When the operator puts down the control pendant of our glass lifter, it needs a place on the machine where it stays put while the truck drives.

The pendant is a box 200 x 125 x 40 mm, about 0.9 kg. Its cable leaves one short end, which should point up. A 63 mm magnet is set flush in its back.

The holder goes on the right side of the machine's column, on an upright steel plate with two M6 threads. These are 40 mm apart on a line that rises 40° toward the front, and the pendant should lie along that slope, face up. Keep within 160 mm of the plate. The hand must be able to lift the pendant straight off. Outdoors, 40 a year.

The magnet wants steel under it, so the holder is 2 mm mild steel S235, laser-cut, folded and zinc-plated. The magnet keeps the pendant down on the bed and stops it rattling; the folds stop it sliding off down the slope or sideways.

The bed is 215 mm long and 136 mm wide over its side lips. On a 40° slope the pendant wants to slide down, so the low end has a 32 mm lip. Two side lips, 20 mm high, stand 132 mm apart inside, which gives a 125 mm case 7 mm of room. The upper end is open for the cable.

A tab 70 mm wide folds down 45 mm against the column's plate, with two 6.6 mm holes at 40 mm pitch, parallel to the bed. The inner side lip is set in 16 mm from that plate and ends 8 mm before the tab. The side lips also start 8 mm from the low end, so no two bends meet in a corner and the blank folds without tearing.

The model, in CadQuery:

```python
"""Pendant holder, drawn with its bed level: X runs up the slope from the low end, the column's plate is y = 0 with the holder toward -Y, and the bed's underside is z = 0."""

import cadquery as cq

CLEAR = {3: 3.4, 4: 4.5, 5: 5.5, 6: 6.6, 8: 9, 10: 11, 12: 13.5}
HOLDER_L, HOLDER_W, HOLDER_T, HOLDER_R, HOLDER_LIP = 215, 152, 2, 2, 32
HOLDER_TAB, HOLDER_DROP, HOLDER_SCREWS = (100, 170), 45, ((115, -30), (155, -30))
HOLDER_SIDE, HOLDER_INSET, HOLDER_RELIEF = 20, 16, 8  # lips that keep the pendant from sliding off sideways


def folded(workplane, points, thickness, radius):
    """The section of bent sheet whose outside runs through three points, with a square bend at the middle one."""
    start, corner, end = (cq.Vector(*p) for p in points)
    a, b = (start - corner).normalized(), (end - corner).normalized()
    bend = radius + thickness

    def at(origin, along_a, along_b):
        p = origin + a * along_a + b * along_b
        return p.x, p.y

    return (
        workplane.moveTo(*at(start, 0, 0))
        .lineTo(*at(corner, bend, 0))
        .tangentArcPoint(at(corner, 0, bend), relative=False)
        .lineTo(*at(end, 0, 0))
        .lineTo(*at(end, thickness, 0))
        .lineTo(*at(corner, thickness, bend))
        .tangentArcPoint(at(corner, bend, thickness), relative=False)
        .lineTo(*at(start, 0, thickness))
        .close()
    )


t, bend, gap = HOLDER_T, HOLDER_T + HOLDER_R, HOLDER_RELIEF

# the bed, with a lip at its low end
bed = folded(
    cq.Workplane("XZ").workplane(offset=HOLDER_INSET + bend + t),
    [(0, HOLDER_LIP), (0, 0), (HOLDER_L, 0)], t, HOLDER_R,
).extrude(HOLDER_W - HOLDER_INSET - 2 * (bend + t))

# the outer lip
outer_lip = folded(
    cq.Workplane("YZ").workplane(offset=gap),
    [(-HOLDER_W, HOLDER_SIDE), (-HOLDER_W, 0), (-HOLDER_W / 2, 0)], t, HOLDER_R,
).extrude(HOLDER_L - gap)

# the inner lip
inner_lip = folded(
    cq.Workplane("YZ").workplane(offset=gap),
    [(-HOLDER_W / 2, 0), (-HOLDER_INSET, 0), (-HOLDER_INSET, HOLDER_SIDE)], t, HOLDER_R,
).extrude(HOLDER_TAB[0] - 2 * gap)

# the tab that the column's plate carries
tab = folded(
    cq.Workplane("YZ").workplane(offset=HOLDER_TAB[0]),
    [(0, -HOLDER_DROP), (0, t), (-HOLDER_W / 2, t)], t, HOLDER_R,
).extrude(HOLDER_TAB[1] - HOLDER_TAB[0])

screws = cq.Workplane("XZ").pushPoints(HOLDER_SCREWS).circle(CLEAR[6] / 2).extrude(t)

result = bed.union(outer_lip).union(inner_lip).union(tab).cut(screws)
```
